Motors and a fan are mounted on this wall, which keeps 13.56 MHz fields out of their bay. From the case's lower front left corner, in mm: x right, y back, z up.
- The motor side begins at x 304.5.
- Two drives at y 220/420, z 70: each has a 10 mm plastic bearing nose and four M4 screws on a 36 mm square, driven from the RF side. A 0.71 kg motor hangs with its middle 128 mm out; the torque passed on is 0.4 N m.
- Fan at y 320, z 91: 120 mm frame, M4 on a 105 mm square, an estimated 65 m³/h toward the RF side.
- Two M4 feed-throughs: y 413/427, z 135.
- M3 screws at x 315: cross wall (y 160), z 30/150; rear panel (y 482.5), z 17/87.5/158; cover (z 176), y 201/283/365/447.
- Base (z 6): M4 from above, x 315, y 190/270/350/434.
- 5 to 40 °C; 300 yearly.

Air has to cross this wall and RF must not. Hexagonal cells do both: 11.5 mm across at 14 mm pitch, they leave (11.5/14)² = 67% open. Against a wavelength of 300/13.56 = 22 m they are tiny. The laser cuts them straight into the 2.5 mm 5052 aluminium sheet, so no separate screen has to be bonded in.

Each motor's weight alone bends the wall by 0.71 x 9.81 x 0.128 = 0.9 N m. Over the 36 mm screw square that is about 25 N, shared by two screws. Flanges 20 mm deep on all four sides stiffen the sheet and take the neighbours' screws. They point to the motor side and leave the RF side flat.

A 10.2 mm hole centres each drive by its 10 mm bearing nose. The 4.5 mm screw holes are looser, so the nose decides the position.

The top flange has 8 mm holes above the foot screws for head and driver.

CAD program (CadQuery, mm):

```python
"""Drive wall.

The origin is the middle of the sheet's RF face, in the case x 302, y 321.25, z 91.
Here x runs to the case's back, y up and z toward the motor side.
"""

import math

import cadquery as cq

D, H = 485, 178
BASE_T, COVER_T, WALL = 6, 2, 2.5
TOP = H - COVER_T
WALL_H, MID = TOP - BASE_T, (TOP + BASE_T) / 2
BEND, FLANGE = 2 * WALL, 20  # outside radius and depth of the walls' flanges
INSET = 13  # screw lines, from a wall's outer face
LEVELS = (17, 87.5, 158)  # screws of the inner walls
CROSS_Y = 160  # outer face of the cross wall
CLEAR = {2.5: 2.9, 3: 3.4, 4: 4.5, 5: 5.5, 6: 6.6}
CLINCH = {3: 4.2, 4: 5.4}  # holes for clinch nuts and standoffs
ACCESS_D = 8  # passes screw and driver through a top flange to the foot below
PLAY = 0.2
SCREEN_CELL = 11.5
AXIS_Z, TUNE_Y, COIL_Y, LOAD_Y = 70, 220, 320, 420
MOUNT_GRID = 36
SHAFT_HOLE = 10
FAN_GRID = 105
FAN_BORE = 115.6
EAST, NORTH, WEST, SOUTH = 0, 90, 180, 270

WALL_W = D - WALL - CROSS_Y
MID_Y = (CROSS_Y + D - WALL) / 2


def spot(y, z):
    """A point of the case, as seen on the wall."""
    return (y - MID_Y, z - MID)


def grid(centre, dx, dy=0):
    x0, y0 = centre
    return [(x0 + x, y0 + y) for x in (-dx / 2, dx / 2) for y in sorted({-dy / 2, dy / 2})]


def flange(length, depth, t):
    """A square bend of inside radius t that leaves the sheet along x and rises along z."""
    c = math.sqrt(0.5)
    return (
        cq.Workplane("XZ")
        .moveTo(0, 0)
        .threePointArc((2 * t * c, 2 * t * (1 - c)), (2 * t, 2 * t))
        .lineTo(2 * t, depth)
        .lineTo(t, depth)
        .lineTo(t, 2 * t)
        .threePointArc((t * c, 2 * t - t * c), (0, t))
        .close()
        .extrude(length / 2, both=True)
    )


def tray(w, h, flanges):
    """A wall w x h over its bends; flanges: side, how much shorter at each end, depth."""
    body = cq.Workplane("XY").box(w - 2 * BEND, h - 2 * BEND, WALL, centered=(True, True, False))
    for side, short, depth in flanges:
        along, across = (w, h) if side % 180 else (h, w)
        body = body.union(
            flange(along - 2 * short, depth, WALL)
            .translate((across / 2 - BEND, 0, 0))
            .rotate((0, 0, 0), (0, 0, 1), side)
        )
    return body


def pins(plane, origin, points, d):
    """Cutters for holes of diameter d, BEND deep along the plane's normal."""
    return cq.Workplane(plane, origin=origin).pushPoints(points).circle(d / 2).extrude(BEND)


DRIVES = [spot(y, AXIS_Z) for y in (TUNE_Y, LOAD_Y)]
FAN = spot(COIL_Y, MID)
HEAT_FEED = spot(LOAD_Y, 135)
COVER_SEATS = [(201 + 82 * k - MID_Y, INSET) for k in range(4)]
FOOT_SEATS = [(y - MID_Y, INSET) for y in (190, 270, 350, 434)]
REAR_SEATS = [(z - MID, INSET) for z in LEVELS]
CROSS_SEATS = [(z - MID, INSET) for z in (30, 150)]
FAN_SEATS = grid(FAN, FAN_GRID, FAN_GRID)
HEAT_SEATS = grid(HEAT_FEED, 14)
MOUNT_SEATS = [point for drive in DRIVES for point in grid(drive, MOUNT_GRID, MOUNT_GRID)]

wall = tray(
    WALL_W,
    WALL_H,
    [(side, FLANGE if side % 180 else BEND, FLANGE) for side in (NORTH, SOUTH, EAST, WEST)],
)

# flanges
top, bottom = (0, WALL_H / 2, 0), (0, BEND - WALL_H / 2, 0)
front, rear = (-WALL_W / 2, 0, 0), (WALL_W / 2 - BEND, 0, 0)
wall = (
    wall.cut(pins("XZ", top, COVER_SEATS, CLINCH[3]))
    .cut(pins("YZ", front, CROSS_SEATS, CLINCH[3]))
    .cut(pins("YZ", rear, REAR_SEATS, CLINCH[3]))
    .cut(pins("XZ", bottom, FOOT_SEATS, CLEAR[4]))
    .cut(pins("XZ", top, FOOT_SEATS, ACCESS_D))
)

# sheet
sheet = (0, 0, 0)
wall = (
    wall.cut(pins("XY", sheet, FAN_SEATS + HEAT_SEATS, CLINCH[4]))
    .cut(pins("XY", sheet, MOUNT_SEATS, CLEAR[4]))
    .cut(pins("XY", sheet, DRIVES, SHAFT_HOLE + PLAY))  # centres each drive by its bearing
)

# passes air, stops RF
pitch = SCREEN_CELL + WALL
cells = [
    (column * pitch * math.sqrt(3) / 2, (row + (-0.25 if column % 2 else 0.25)) * pitch)
    for column in range(-5, 6)
    for row in range(-5, 6)
]
screen = [(FAN[0] + x, FAN[1] + y) for x, y in cells if math.hypot(x, y) < FAN_BORE / 2 - 4]
wall = wall.cut(
    cq.Workplane("XY")
    .pushPoints(screen)
    .polygon(6, SCREEN_CELL / math.cos(math.pi / 6))
    .extrude(WALL)
)

result = wall
```
